This contact is the negative terminal of a 6 V AA battery bay in a small robot. Two black wires, for supply and charging, start from it on the far side of the bay's floor.

Datum: the cell's axis, 7.25 mm above the floor, and the bay's end wall.
- Slot in one cell channel: 14.86 mm wide at the axis, 0.96 mm deep behind two keeper ribs that leave 7.4 mm free in the middle.
- Floor: 1.2 mm thick, with a 3.0 mm wide opening at the wall below the axis.
- A steel coil, 5.5 mm across, stands on the contact at the axis and meets the cell. It presses with up to 7 N.
- Wires: 24 AWG, joined after the contact is in place.
- 2 A at most; 30,000 a year.

The wires have to be joined below the floor, so the plate grows a tail: a lug 2.4 mm wide and 5 mm long that passes through the opening and stands 3.8 mm out underneath. A 1 mm hole near its end holds both wires for soldering. Side by side, two stranded 24 AWG wires would need 1.2 mm, so their bared strands are first twisted together into one bundle of about 0.9 mm.

Brass conducts well, takes solder and can be stamped and embossed in one tool. Sheet of 0.3 mm is enough, with nickel plating for a lasting contact surface.

The middle stays flat because the coil is soldered there. Two dimples, 5.4 mm either side of the axis, bear on the ribs and fill the slot's depth, so the coil's push cannot rattle the plate. Barbs make it 15.04 mm wide in a 14.86 slot and keep it from lifting out. The plate is 13 mm high, from the floor to 5.75 mm above the axis.

CAD program (FreeCAD, mm):

```python
"""Minus contact."""

import math
import FreeCAD as App
import Part
from FreeCAD import Vector

DRAFT = 0.75
LEAST_DRAFT = 0.6
SLOPE = math.tan(math.radians(DRAFT))
BARB_BITE = 0.09
BELLY_Z = 41
CELL_D = 14.5
BAY_Y = 15.5
FLOOR_Z = 24.3
CELL_Z = FLOOR_Z + CELL_D / 2
DIVIDER_T = 0.9
DIVIDER_Z = 38
KEEPER_X = 52.2
KEEPER_T = 0.9
CONTACT_T, CONTACT_H, CONTACT_X, BARB, BUTTON_D, BUTTON_H = 0.3, 13, 53.6, 0.5, 3.2, 1.1
LUG_W, LUG_L, LUG_HOLE_D, DIMPLE_D, DIMPLE_IN = 2.4, 5, 1, 0.8, 2.1


def contact_outline(half_width, lug):
    """Corners (x, y, radius) of a contact plate about the cells' axis; +y is the bay's mouth, and barbs bite its slot."""
    low, high, side = FLOOR_Z - CELL_Z, FLOOR_Z - CELL_Z + CONTACT_H, half_width - BARB
    right = [(LUG_W / 2, low - LUG_L, 0.8), (LUG_W / 2, low, 0.2)] if lug else []
    right += [(side, low, 0.8), (side, -3, 0), (half_width, -1, 0), (half_width, 1, 0), (side, 1, 0), (side, high, 2)]
    return right + [(-x, y, r) for x, y, r in reversed(right)]


RIB_SWELL = (DIVIDER_Z - CELL_Z) * math.tan(math.radians(LEAST_DRAFT))  # of divider and keepers, at the cells' axis
DIMPLE_H = round(CONTACT_X - CONTACT_T - (KEEPER_X + KEEPER_T / 2 + RIB_SWELL) + BARB_BITE, 2)
CHANNEL_Y0 = DIVIDER_T / 2 + RIB_SWELL
CHANNEL_Y1 = BAY_Y - (BELLY_Z - CELL_Z) * SLOPE
SINGLE_HALF = (CHANNEL_Y1 - CHANNEL_Y0) / 2 + BARB_BITE
LUG_HOLE_Y = FLOOR_Z - CELL_Z - LUG_L + LUG_W / 2


def contact_forms(half_width, button):
    """Embossings (x, top diameter, height): two dimples that wedge the plate behind its keepers, and the plus button."""
    dimples = [(s * (half_width - DIMPLE_IN), DIMPLE_D, DIMPLE_H) for s in (1, -1)]
    return dimples if button is None else dimples + [(button, BUTTON_D, BUTTON_H)]


def contact_plate(half_width, lug, button):
    corners = contact_outline(half_width, lug)
    points = [Vector(x, y, 0) for x, y, r in corners]
    blank = Part.Face(Part.makePolygon(points + points[:1]))
    plate = blank.extrude(Vector(0, 0, CONTACT_T))
    for x, y, r in corners:
        if r:
            middle = Vector(x, y, CONTACT_T / 2)
            plate = plate.makeFillet(r, [e for e in plate.Edges if e.CenterOfMass.distanceToPoint(middle) < 1e-4])
    if lug:
        plate = plate.cut(Part.makeCylinder(LUG_HOLE_D / 2, CONTACT_T, Vector(0, LUG_HOLE_Y, 0)))
    for x, d, h in contact_forms(half_width, button):
        plate = plate.fuse(Part.makeCone(d / 2 + h, d / 2, h, Vector(x, 0, CONTACT_T))).removeSplitter()
        plate = plate.cut(Part.makeCone(d / 2 + h, d / 2, h, Vector(x, 0, 0)))
    return plate.removeSplitter()


MINUS_CONTACT = (SINGLE_HALF, True, None)


def make_minus_contact():
    return contact_plate(*MINUS_CONTACT)


result = make_minus_contact()
Part.show(result)
```
